In a flapping microrobot, a strip with two bending places joins a pushrod to the wing's root and serves as part of the spring that returns the wing. The pushrod holds the strip over 0.5 mm; next comes a stiffened coupler 0.3 mm long, and at the far end the root holds it over 0.5 mm, all 1.8 mm wide; there is room for 3.5 mm in all. The root swings up to 34 degrees each way at resonance, near 300 Hz, and up to 30.5 degrees at 330 Hz; the bend beside it should give about 0.25 N mm/rad. The bend at the pushrod only has to let the coupler lean by a few degrees. The strip passes on up to about 0.5 N, pushing as well as pulling, and should last a million strokes; 40 are needed a year.

Stiffness and strain settle the film together. I take polyimide, at about 2.8 GPa, 0.1 mm thick and 1.8 mm wide, with 1.7 mm left bare at the root. That gives 2,800 × 0.00015 / 1.7 = 0.25 N mm/rad, and 34 degrees strain it 0.1 × 0.59 / 3.4 = 1.7% in bending alone. A 0.075 mm film would need a 0.72 mm fold for the same stiffness and strain 3.1%, beyond its yield of about 3%.

Pushed endways, the long fold buckles at about π² × 0.42 / 1.7² = 1.4 N, nearly three times the load. At the pushrod 0.2 mm of bare film is enough for the small lean, and being short it stays stiff.

The strip is 3.2 mm long and has no holes or steps. It is pressed between stiffening skins on dowels and cut free by laser. It is flat when free and sits bent by 10 degrees. Its life has to be tested.

CAD program (CadQuery, mm):

```python
"""Push flexure."""

import math
import cadquery as cq


class FourBar:
    def __init__(self, film, fold, core):
        self.film = film                # thickness of the film
        self.fold = fold                # its bare length at the block
        self.core = core                # thickness of the block


SLOT = 0.2
CHEEK = 0.1                             # the wing root is two cheeks with a ply between them
MAIN = FourBar(0.1, 1.7, 2 * CHEEK + SLOT)              # a crank of 0.5: 2 rad/mm
LINK_W = 1.8
SHORT_L = 0.5
COUPLER_L, COUPLER_FOLD = 0.3, 0.2      # between the push strip's two folds; bare film at the pusher
REST_ANGLE = 10
PRESET = (MAIN.core + MAIN.film) * math.sin(math.radians(REST_ANGLE))
PUSH_L = SHORT_L + COUPLER_FOLD + COUPLER_L             # from a push strip's inner end to its fold at the block


def slanted(start, length, angle):
    return (start[0] + length * math.cos(math.radians(angle)), start[1] + length * math.sin(math.radians(angle)))


def crank(bar):
    return bar.core + bar.film


def tilt(bar, travel=0):
    """Of the block, back from where its strips lie flat."""
    return math.degrees(math.asin((PRESET - travel) / crank(bar)))


bar = MAIN
straight = PUSH_L

start, half = -straight - bar.fold / 2, bar.film / 2
bend_start = -bar.fold / 2
bend_end = slanted((0, 0), bar.fold / 2, tilt(bar))
tip = slanted((0, 0), bar.fold / 2 + SHORT_L, tilt(bar))

result = (
    cq.Workplane("XZ")
    .moveTo(start, -half)
    .lineTo(bend_start, -half)
    .tangentArcPoint(slanted(bend_end, half, tilt(bar) - 90), relative=False)
    .lineTo(*slanted(tip, half, tilt(bar) - 90))
    .lineTo(*slanted(tip, half, tilt(bar) + 90))
    .lineTo(*slanted(bend_end, half, tilt(bar) + 90))
    .tangentArcPoint((bend_start, half), relative=False)
    .lineTo(start, half)
    .close()
    .extrude(LINK_W / 2, both=True)
)
```
